The ring finger of a robot hand is set by hand against a ball's side, and must then stay as set; this is its first segment, needed twice a year. Its hinge at the palm is a tongue 2 mm thick with a 2.2 mm hole, a nose of 3.8 mm radius and two stops 4.2 mm from the hole's axis, one toward the fingertip and one on the palm side, and 23 mm further along the finger, on a parallel axis, the next segment has a fork with a 2.1 mm slot, 4.2 mm deep from its axis, and 2.2 mm holes. Both joints bend from straight to 90° toward the palm and end on stops; the finger is 8.4 mm thick, and a ball in a fast throw may push sideways with 15 N at the far hinge.

The joints need friction, not bearings, so each becomes a fork squeezed onto a tongue by an M2 screw and nut. The whole link prints in one piece in tough resin and is used as it comes.

The near end is a fork with a 2.1 mm slot, 0.05 mm wider than the tongue on each side, so its 2.35 mm cheeks need to bend very little to clamp. Flats on the cheeks seat the screw's head and the nut. A hexagon 0.4 mm deep keeps the nut from turning, so one screwdriver sets the friction.

The far end is a 2 mm tongue with a round nose and a square back, which stops the next segment when it is straight. Sideways the near fork is the weak place: it takes 15 × 23 = 345 N mm, which its cheeks share only while the screw is tight. That is to be tested.

The model, in CadQuery:

```python
"""Ring proximal link."""

import math
import cadquery as cq

CLEAR = {1.6: 1.8, 2: 2.2, 2.5: 2.7, 3: 3.4}
NUT_AF = 4
d, length, width = 8.4, 23, 2
r = d / 2
SIDE_FLAT = 0.8
CLAMP_PLAY = 0.05
END_PLAY = 0.4


def tongue(root):
    """The tongue of a clamped hinge at the origin. Its square back stops the next link straight, its flank stops it at a right angle."""
    nose = r - END_PLAY
    mid, end = math.radians(142.5), math.radians(195)
    return (
        cq.Workplane("YZ")
        .moveTo(0, nose)
        .threePointArc(
            (nose * math.cos(mid), nose * math.sin(mid)),
            (nose * math.cos(end), nose * math.sin(end)),
        )
        .lineTo(-r, -2.2)
        .lineTo(-r, -root)
        .lineTo(r, -root)
        .lineTo(r, r)
        .lineTo(r / 3, r)
        .close()
        .extrude(width / 2, both=True)
        .intersect(cq.Workplane("XY").cylinder(4 * root, r))
        .cut(cq.Workplane("YZ").circle(CLEAR[2] / 2).extrude(d, both=True))
    )


def link_body(gap, floor, flats):
    """A round link from its hinge at the origin, with a fork and a flat on each cheek."""
    top = length - r - END_PLAY
    base = cq.Workplane("XY", origin=(0, 0, -d))
    fork = base.rect(2 * gap, 2 * d).extrude(d + floor)
    cheeks = (
        base.pushPoints([(side * (r - SIDE_FLAT + d / 2), 0) for side in (-1, 1)])
        .rect(d, 2 * d)
        .extrude(d + flats)
    )
    return (
        cq.Workplane("YZ")
        .moveTo(-r, top)
        .lineTo(-r, 0)
        .threePointArc((0, -r), (r, 0))
        .lineTo(r, top)
        .close()
        .extrude(d, both=True)
        .intersect(base.circle(r - 0.001).extrude(length + d))
        .cut(fork)
        .cut(cheeks)
    )


NUT_SUNK = 0.4

bore = cq.Workplane("YZ").circle(CLEAR[2] / 2).extrude(d, both=True)
nut = (
    cq.Workplane("YZ", origin=(SIDE_FLAT - r, 0, 0))
    .polygon(6, (NUT_AF + 0.2) / math.cos(math.pi / 6))
    .extrude(NUT_SUNK)
)

result = (
    link_body(width / 2 + CLAMP_PLAY, r, 2.6)
    .cut(bore)
    .cut(nut)
    .union(tongue(r + END_PLAY).translate((0, 0, length)))
)
```
